The moving head of a benchtop robot needs a white panel to close its back, 400 a year, for clean indoor use. Taking the centre of the lower fixing pair as datum and looking from the front, the panel lies on two M3 threads at ±30 mm and two more 215 mm higher; the inner faces of the cover's two sides stand at ±68.5 mm, the lid's underside 248 mm up, and a fixed beam runs 5 mm behind those threads' faces, its top 8 mm under the datum, so the panel must come off backward over it. A 60 mm motor just inside, centred 28 mm to the right and reaching from 114 to 212 mm up, must be able to shed its heat, and the panel carries nothing but itself.

With no load and four fixing points in one plane, a flat sheet is enough. It is laser-cut from 1.5 mm 5052-H32 and painted white, with no bends.

The panel measures 136.4 x 254.7 mm. That leaves 0.3 mm at each side of the cover and under the lid, so it drops in without filing. Its lower edge lies 1 mm above the beam's top, so the panel can be drawn off backward over the beam.

Two groups of five slots, each 50 x 3 mm, are centred on the motor's line. The upper group, 174 mm up, lies behind the motor and lets warm air out. The lower one, 59 mm up, lies below the motor and lets cool air in. The slots are narrow enough to keep fingers out.

The four screw holes are 3.4 mm, which takes up small differences between the parts that the panel joins.

The part in CadQuery (millimetres):

```python
"""Head back. The centre of the lower fixing pair, on the threads' faces, lies at (0, 110, 81); x runs to the right, y backward, z up."""

import math
import cadquery as cq

CLEAR = {3: 3.4, 4: 4.5, 5: 5.5, 6: 6.6, 8: 9.0}
COVER_T = 1.5
BEAM_HALF = 52.5
BEAM_Z = 493.5
HEAD_Z = 473
HEAD_HALF = 70
HEAD_TOP = 332
HEAD_BACK = 110
HEAD_IN = HEAD_HALF - COVER_T
TOP_T = 3
BACK_SCREWS_X, BACK_SCREWS_Z = (-30, 30), (81, 296)
SCREW_AT = (44, 18)
Z_CENTRES = 63
Z_MOTOR_Y = 79
Z_MOTOR_AT = (SCREW_AT[0] - math.sqrt(Z_CENTRES**2 - (Z_MOTOR_Y - SCREW_AT[1]) ** 2), Z_MOTOR_Y)

BEAM_MID = BEAM_Z - HEAD_Z
BACK_SCREWS = [(x, z) for x in BACK_SCREWS_X for z in BACK_SCREWS_Z]
BACK_BOTTOM, BACK_TOP = BEAM_MID + BEAM_HALF + 1, HEAD_TOP - TOP_T - 0.3
AIR_SLOTS = [(Z_MOTOR_AT[0], z + 8 * i) for z in (140, 255) for i in range(-2, 3)]

back = (
    cq.Workplane("XZ", origin=(0, HEAD_BACK, 0))
    .moveTo(0, (BACK_BOTTOM + BACK_TOP) / 2)
    .rect(2 * (HEAD_IN - 0.3), BACK_TOP - BACK_BOTTOM)
    .extrude(-COVER_T)
    .edges("|Y")
    .fillet(1)
    .pushPoints(BACK_SCREWS)
    .circle(CLEAR[3] / 2)
    .cutBlind(-COVER_T)
    .pushPoints(AIR_SLOTS)  # air for the motor
    .slot2D(50, 3)
    .cutBlind(-COVER_T)
)

result = back
```
